A hand-set dovetail slide for a welding torch needs a strip that takes up the play between its carriage and base, both anodised aluminium.
- The strip lies between two parallel flanks at 60° to the slide's base. They are 3.8 mm apart, measured parallel to the base, and the space is 10.47 mm high.
- The carriage is 50 mm long and meets an end plate at each end of its stroke, so the strip may not stick out.
- Two M4 set screws in the carriage press on it, parallel to the base and at mid height, 16 mm either side of the middle. They must also carry it along with the carriage.
- One screw may pass up to 500 N.
- Fine dust; moved by finger knobs, 75 mm of stroke.
- 200 a year.

Brass runs well on anodised aluminium and wears before the dovetail does, and the strip is easily replaced. It is sawn from bevelled strip whose section already has the 60° lean, so both faces lie flat on their flanks. At 3.5 mm across and 10 mm high it leaves 0.3 mm for adjustment. Its 48 mm length stays 1 mm inside the carriage at each end. The screws meet the sloping back at an angle and would slide off it, so each has a drilled seat with a floor square to the screw. The seats are 4.3 mm in diameter, close round an M4 screw, and so also drag the strip along with the carriage. At mid height 2.2 mm of brass remains under each screw. A 500 N push on the screw's 2.5 mm flat point is about 100 MPa, which hard-drawn brass bears without denting.

CAD program (FreeCAD, mm):

```python
"""Gib."""

from math import radians, tan
import FreeCAD as App
import Part
from FreeCAD import Vector

SLIDER_L = 50
DOVETAIL_ANGLE = 60
DOVETAIL_LEAN = 1 / tan(radians(DOVETAIL_ANGLE))
GIB_T = 3.5
GIB_H = 10
GIB_SCREW_X = (-16, 16)
GIB_DIMPLE = 4.3
GIB_SEAT = 2.2  # from the gib's running face to the floor of its dimples
Y = Vector(0, 1, 0)

GIB_SECTION = [(y + z * DOVETAIL_LEAN, z) for y, z in ((0, -GIB_H / 2), (GIB_T, -GIB_H / 2), (GIB_T, GIB_H / 2), (0, GIB_H / 2))]

half_length = SLIDER_L / 2 - 1
corners = [Vector(-half_length, y, z) for y, z in GIB_SECTION]
section = Part.Face(Part.makePolygon(corners + corners[:1]))
gib = section.extrude(Vector(2 * half_length, 0, 0))

dimples = [Part.makeCylinder(GIB_DIMPLE / 2, GIB_T, Vector(x, GIB_SEAT, 0), Y) for x in GIB_SCREW_X]
gib = gib.cut(dimples)

result = gib
Part.show(result)
```
